This is the stiff back of a cuff that moves a wearer's right thigh, in its lower half, in a powered walking frame.

- Datum: the leg tube's axis, outside the thigh; x inboard, y to the rear, z up.
- Carrier: a strip with its flat front face at y = 66, z from -18 to 18, and rivet holes of 4.2 mm at x = 86 and 103, z = 2 and -11. Its side part has its inner face at x = 26.
- Two straps, 65 mm high, centred at z = -51, are riveted on behind: one at x = 86, one at x = 103, each with 4.2 mm holes at z = -34 and -68.
- Thigh with its 8 mm pad: about 129 mm across, from x = 30; its back is at y = 63.
- Thighs of any girth must fit.
- Load: 310 N through the straps, forward or back.
- Wiped with disinfectant; 60 a year.

The straps pull below the carrier, so the shell works as a bracket hanging from four rivets. That rules out a soft plastic sheet. I use 3 mm 6061-T6; the estimate is 87 MPa at the rivets, to be confirmed by a load test.

The sheet is 94 mm high, from 11 mm above the datum to 83 below, enough to back both the carrier's rivets and nearly the full height of the straps. It is cut flat with its holes and then rolled. All eight holes lie in a 33 mm flat at the back, so the rivet heads seat squarely.

From that flat, a quarter turn of 48 mm inside radius leads to a short flank on the outer side, 1 mm clear of the carrier. Toward the inner side the shell turns only 45° and stops after 8 mm. Pad and straps alone close the rest, so a thicker or thinner thigh never meets a metal edge in front.

The corners have 7 mm radii, and powder coat gives a surface that can be wiped.

The model, in FreeCAD:

```python
"""Thigh shell right.

x and y are the brief's; z is up from the sheet's mid-height, 36 mm below the brief's zero. The bow is the brief's carrier.
"""

import FreeCAD as App
import Part
from FreeCAD import Vector

RIVET_HOLE = 4.2
X = Vector(1, 0, 0)
Z = Vector(0, 0, 1)


def turned(v, angle):
    return App.Rotation(Z, angle).multVec(v)


THIGH_CLAMP_Y = -217
SHELL_T = 3
TIP, TIP_TURN = 8, 45  # the shells end short of the inner side, where pad and strap alone close round a limb of any girth
THIGH_SHELL_Y = -253
THIGH_STRAP_Y = -268
THIGH_BACK, THIGH_RIVETS, BOW_RIVETS = Vector(111, 15, 0), (8, 25), (-2, 11)  # the middle of the inner curve; along the back; down the bow
BOW_UP, STRAP_UP, STRAP_RIVET = THIGH_SHELL_Y - THIGH_CLAMP_Y, THIGH_SHELL_Y - THIGH_STRAP_Y, 17
THIGH_TIP = THIGH_BACK + turned(Vector(TIP, 49.5, 0), -TIP_TURN)
HEIGHT = 94
CORNER = TIP - 1
HEADING = 180 - TIP_TURN
STEPS = [TIP, (49.5, TIP_TURN), 33, (49.5, 90), 25]  # lengths and (radius, angle) of the middle line, all turns to the left
THIGH_HOLES = ([(2, along, BOW_UP + up, RIVET_HOLE) for along in THIGH_RIVETS for up in BOW_RIVETS]
               + [(2, along, STRAP_UP + way * STRAP_RIVET, RIVET_HOLE) for along in THIGH_RIVETS[::-1] for way in (-1, 1)])
THIGH_HOLES_RIGHT = [(k, along, -up, d) for k, along, up, d in THIGH_HOLES]


def walk(at, heading, steps):
    """The place and heading at the start of each step of a strip, and at its end."""
    marks = [(at, turned(X, heading))]
    for step in steps:
        along = marks[-1][1]
        if isinstance(step, tuple):
            radius, angle = step
            spoke = Z.cross(along) * -radius
            at, heading = at - spoke + turned(spoke, angle), heading + angle
        else:
            at = at + along * step
        marks.append((at, turned(X, heading)))
    return marks


def strip_holes(marks, holes):
    """The middle of each hole of a strip, with its axis and diameter."""
    return [(marks[k][0] + marks[k][1] * along + Z * up, Z.cross(marks[k][1]), d) for k, along, up, d in holes]


marks = walk(THIGH_TIP, HEADING, STEPS)
faces = [[at + Z.cross(along) * (way * SHELL_T / 2) for at, along in marks] for way in (-1, 1)]
edges = []
for face in faces:
    for k, step in enumerate(STEPS):
        if isinstance(step, tuple):
            radius, angle = step
            centre = marks[k][0] + Z.cross(marks[k][1]) * radius
            middle = centre + turned(face[k] - centre, angle / 2)
            edges.append(Part.Arc(face[k], middle, face[k + 1]).toShape())
        else:
            edges.append(Part.LineSegment(face[k], face[k + 1]).toShape())
edges.append(Part.LineSegment(faces[0][0], faces[1][0]).toShape())
edges.append(Part.LineSegment(faces[0][-1], faces[1][-1]).toShape())
profile = Part.Face(Part.Wire(Part.sortEdges(edges)[0]))
part = profile.translated(Z * (-HEIGHT / 2)).extrude(Z * HEIGHT)

corners = [marks[k][0] + Z * (way * HEIGHT / 2) for k in (0, -1) for way in (-1, 1)]
part = part.makeFillet(CORNER, [e for e in part.Edges if any((e.CenterOfMass - c).Length < 0.01 for c in corners)])

for at, axis, d in strip_holes(marks, THIGH_HOLES_RIGHT):
    depth = SHELL_T + 0.2
    part = part.cut(Part.makeCylinder(d / 2, depth, at - axis * (depth / 2), axis))

result = part
Part.show(result)
```
